Five cable leads run side by side up a robot's upper arm and then flex in the elbow. Hold them just below it, so that the flexing doesn't work its way down the arm. They lie on a milled pad about 54 × 12 mm, at 6.5 mm spacing with the third lead in the middle. In order, three are 5 mm across and two are 4.5. The pad has two M4 threads, 7 deep, 21.25 mm either side of the middle. A cover's land lies 14 mm above the pad, and the holder must stay under it. The leads have soft braided sleeves and must not be crushed, however hard a fitter tightens. They have to drop in from the side, since their plugs are already on. Quantity 300 a year, without mould costs.

The holder must grip by a fixed amount, whatever the screw torque. It is a bar that bottoms on the pad, with one open channel for each lead. Each channel is 0.3 mm shallower than its lead, which sets the squeeze, and 0.2 mm wider so the sleeve isn't nipped at the side. The leads are laid on the pad and the bar goes over them, so plugs can stay on.

PA12 sintered from powder gives five channels in two sizes without a mould, and it is kind to the braid. The bar is 53.5 mm long, 11 wide and 11 high, which leaves 3 mm under the cover's land. Above the deepest channels, 6.3 mm of nylon remains to carry the clamping force across. The M4 heads sit in counterbores 4.5 mm deep, below the top.

The bar also goes on the wrong way round, since its screws are symmetrical. Two of the 5 mm leads then lie in channels 4.2 mm deep and 4.7 wide, which squeeze them by 0.8 mm instead of 0.3 and nip their sleeves, and the two 4.5 mm leads are loose by 0.2. So the bar has the figure "4.5", 4 mm high and sunk 0.5 mm into its top, over the two smaller channels, to show the fitter which leads go there. It reads upright when the arm stands upright, so that nobody turns the bar round to read it. Its strokes are 0.8 mm wide, to come out clearly in sintered powder, and 6.3 mm of nylon remains under them too.

The part in build123d (millimetres):

```python
"""Arm clamp."""

import math
from typing import NamedTuple
from build123d import *

SQUEEZE = 0.3  # of a lead under its clamp
PITCH = {3: 0.5, 4: 0.7, 5: 0.8, 6: 1, 8: 1.25, 10: 1.5, 16: 1.5}
TAP_DRILL = {3: 2.5, 4: 3.3, 5: 4.2, 6: 5, 8: 6.8, 10: 8.5, 16: 14.5}
CLEARANCE = {3: 3.4, 4: 4.5, 5: 5.5, 6: 6.6, 8: 9, 10: 11, 12: 13.5}
X, Y, Z = Vector(1, 0, 0), Vector(0, 1, 0), Vector(0, 0, 1)


def oblong(u0, u1, v0, v1, r):
    """The corner circles of a rounded rectangle."""
    return [(u1 - r, v1 - r, r), (u0 + r, v1 - r, r), (u0 + r, v0 + r, r), (u1 - r, v0 + r, r)]


def turned(profile, at=(0, 0, 0), axis=Z, angle=360):
    """A profile of (radius, height) points revolved about an axis; a third number rounds that corner."""
    face = Face(Wire.make_polygon([(p[0], 0, p[1]) for p in profile]))
    for r, h, radius in (p for p in profile if len(p) > 2):
        face = face.fillet_2d(radius, [face.vertices().sort_by_distance((r, 0, h))[0]])
    return Solid.revolve(face, angle, Axis.Z).moved(frame(at, axis))


def frame(at, axis):
    """The place whose z lies along axis; its x stays in the xz plane."""
    axis = Vector(axis)
    return Plane(at, x_dir=X if abs(axis.Y) > 0.5 else Y.cross(axis), z_dir=axis).location


def on(plane, spots):
    return [plane.from_local_coords(spot) for spot in spots]


class Holes(NamedTuple):
    """Like holes: their mouths, and the way that points out of the metal."""
    mouths: list
    out: Vector
    kind: str  # "tap", "drill" or "ream"
    d: float
    depth: float  # of the thread, or at full diameter
    through: bool = False
    sink: tuple = ()  # a counterbore (diameter, depth), or a countersink (diameter,)
    clear: float = 0  # how far the counterbore reaches above the mouth
    point: float = 140  # of the drill

    def drilled(self):
        """Diameter and depth of the drill."""
        if self.kind == "tap":
            return TAP_DRILL[self.d], self.depth + (0 if self.through else 3 * PITCH[self.d])
        return (round(self.d - 0.2, 1), self.depth + (0 if self.through else 1)) if self.kind == "ream" else (self.d, self.depth)

    def solids(self):
        d, depth = self.drilled()
        r, above = self.d / 2, self.clear + 0.5
        mouth = [(r, above)]
        if len(self.sink) == 2:
            mouth = [(self.sink[0] / 2, above), (self.sink[0] / 2, -self.sink[1]), (r, -self.sink[1])]
        elif self.sink:
            mouth = [(self.sink[0] / 2, above), (self.sink[0] / 2, 0), (r, r - self.sink[0] / 2)]
        step = [(r, -self.depth), (d / 2, -self.depth)] if depth > self.depth else []
        end = [(r, -depth - 0.2), (0, -depth - 0.2)] if self.through else [*step, (d / 2, -depth), (0, -depth - d / 2 / math.tan(math.radians(self.point / 2)))]
        tool = turned([(0, above), *mouth, *end])
        return [tool.moved(frame(mouth, self.out)) for mouth in self.mouths]

    def seats(self, grip=0):
        """Where the screws' heads bear, grip above the mouths."""
        return [frame(mouth + self.out * grip, self.out) for mouth in self.mouths]

    def threads(self):
        start = self.sink[1] if len(self.sink) == 2 else 0
        return [{"male": False, "d": self.d, "pitch": PITCH[self.d], "from": tuple(m - self.out * start), "to": tuple(m - self.out * self.depth)} for m in self.mouths if self.kind == "tap"]


def cut(*tools):
    """Takes solids, holes and bores out of the part being built."""
    add([solid for tool in tools for solid in tool.solids()], mode=Mode.SUBTRACT)


LEADS = {  # each with its diameter
    "flange power": 5, "wrist power": 5, "elbow power": 6, "shoulder power": 6,
    "user": 5, "elbow encoder": 4.5, "shoulder encoder": 4.5, "wrist encoder": 4.5, "flange encoder": 4.5}
FORE_LEADS = {lead: LEADS[lead] for lead in ("flange power", "wrist power", "user", "wrist encoder", "flange encoder")}  # these cross the elbow
LEAD_PITCH = 6.5


class Clamp(NamedTuple):
    """A bar that is screwed down over some of the leads."""
    leads: dict
    height: float
    screw: int
    pitch: float = LEAD_PITCH
    squeeze: float = SQUEEZE

    @property
    def span(self):
        return self.pitch * len(self.leads) + 2.5 * self.screw

    def offset(self, lead):
        return self.pitch * (list(self.leads).index(lead) - (len(self.leads) - 1) / 2)

    def screws(self, at):
        return [(at[0] + way * self.span / 2, at[1]) for way in (1, -1)]

    def pad(self, at):
        return oblong(at[0] - self.span / 2 - 6, at[0] + self.span / 2 + 6, at[1] - 6, at[1] + 6, 5)


ARM_CLAMP = Clamp(FORE_LEADS, 11, 4)
FIGURE_DEPTH = 0.5
FIGURE = [  # "4.5", 4 high: the middle of each stroke, its width and its height
    (-3.3, 0.8, 0.8, 2.4), (-2.4, 0, 2.6, 0.8), (-1.5, 0, 0.8, 4),
    (0, -1.6, 0.8, 0.8),
    (2.4, 1.6, 2.6, 0.8), (1.5, 0.8, 0.8, 2.4), (2.4, 0, 2.6, 0.8), (3.3, -0.8, 0.8, 2.4), (2.4, -1.6, 2.6, 0.8)]


def flat(z, spots):
    return on(Plane.XY.offset(z), spots)


clamp = ARM_CLAMP

with BuildPart() as bar:
    with BuildSketch():
        SlotCenterToCenter(clamp.span, 2.75 * clamp.screw)
    extrude(amount=clamp.height)
    with BuildSketch(Plane.XZ):
        for lead, d in clamp.leads.items():
            with Locations((clamp.offset(lead), 0)):
                SlotOverall(2 * (d - clamp.squeeze), d + 0.2, rotation=90)
    extrude(amount=10, both=True, mode=Mode.SUBTRACT)
    cut(Holes(flat(clamp.height, clamp.screws((0, 0))), Z, "drill", CLEARANCE[clamp.screw], clamp.height, True, (1.5 * clamp.screw + 1.5, clamp.screw + 0.5)))
    # The figure marks the two smaller channels; on the upright arm the bar's -y side is up
    middle = (clamp.offset("wrist encoder") + clamp.offset("flange encoder")) / 2
    with BuildSketch(Plane((middle, 0, clamp.height), x_dir=-X, z_dir=Z)):
        for u, v, width, height in FIGURE:
            with Locations((u, v)):
                Rectangle(width, height)
    extrude(amount=-FIGURE_DEPTH, mode=Mode.SUBTRACT)

result = bar.part
```
